Inside a surge protector, the ground plane of a circuit board must be joined to the ground stud in the box's end wall.

Datum: centre of the top face of an M5 nut on the board; x along the wall, y towards it, z up.

- The wall's inner face is at y = 16.5 mm.
- The M6 stud passes through the wall at x = 15, z = 4.5. Its head clamps the conductor to the wall through a toothed washer 11 mm across.
- An M5 screw with an 11 mm washer clamps the other end on the nut.
- The edge of a live conductor is at y = -15. Keep at least 6.5 mm from it.
- Measured from the nut, the wall and its stud can be off by half a millimetre.
- Surges on three phases, 100 kA each, can add up to 300 kA, 8/20 µs.
- Dry indoor air, aluminium wall, 3,000 a year.

Both ends are clamped flat on faces at right angles, so one bend in a strip does the job. The foot is 15 mm wide and ends 7.5 mm behind the screw, which leaves 7.5 mm to the live edge.

The stud sits low: its washer reaches down to z = -1, where the bend would be in the way. The eye therefore stands beside the upright, 1.5 mm clear of it, and hangs from a neck above the bend. The neck is 8 x 1.5 = 12 mm². At 300 kA it sees (3e5)² x 12e-6 / 12² = 7,500 A²s/mm⁴, a rise of about 38 K.

The holes are 6 mm for the M5 and 7 mm for the M6, which takes up the errors of board and wall.

Copper ETP conducts well, and tin keeps the joint to the aluminium wall sound. At 3,000 a year a laser-cut blank with one bend, inside radius equal to the thickness, needs no die.

The part in CadQuery (millimetres):

```python
"""Ground strap. Its foot lies on z = 0, round the board's screw; its upright lies on the end wall."""

import cadquery as cq

SHEET = 1.5
BOX_L = 230
STUD_X = -53
STUD_Z = 26
LOOSE_M5 = 6
LOOSE_M6 = 7
STANDOFF_H = 12
POWER_T = 2
POWER_Z = SHEET + STANDOFF_H
POWER_TOP = POWER_Z + POWER_T
GROUND_AT = (-68, 97)
NUT_H = 6
NUT_TOP = POWER_TOP + NUT_H
STRAP_T, STRAP_W, STRAP_H, STRAP_NECK, STRAP_EYE_W = 1.5, 15, 12, 8, 12
STRAP_WALL, STRAP_EYE = BOX_L / 2 - SHEET - GROUND_AT[1], (STUD_X - GROUND_AT[0], STUD_Z - NUT_TOP)

section = (
    cq.Workplane("YZ")
    .moveTo(-STRAP_W / 2, 0)
    .lineTo(STRAP_WALL - 2 * STRAP_T, 0)
    .tangentArcPoint((STRAP_WALL, 2 * STRAP_T), relative=False)
    .lineTo(STRAP_WALL, STRAP_H)
    .lineTo(STRAP_WALL - STRAP_T, STRAP_H)
    .lineTo(STRAP_WALL - STRAP_T, 2 * STRAP_T)
    .tangentArcPoint((STRAP_WALL - 2 * STRAP_T, STRAP_T), relative=False)
    .lineTo(-STRAP_W / 2, STRAP_T)
    .close()
)

eye = (
    cq.Workplane("XZ", origin=(0, STRAP_WALL, 0))
    .moveTo(STRAP_EYE[0] / 2, STRAP_H - STRAP_NECK / 2)
    .rect(STRAP_EYE[0], STRAP_NECK)
    .extrude(STRAP_T)
    .moveTo(STRAP_EYE[0], STRAP_H - STRAP_W / 2)
    .rect(STRAP_EYE_W, STRAP_W)
    .extrude(STRAP_T)
    .moveTo(*STRAP_EYE)
    .circle(LOOSE_M6 / 2)
    .cutThruAll()
)

strap = (
    section.extrude(STRAP_W / 2, both=True)
    .union(eye)
    .cut(cq.Workplane("XY").circle(LOOSE_M5 / 2).extrude(STRAP_T))
)

result = strap
```
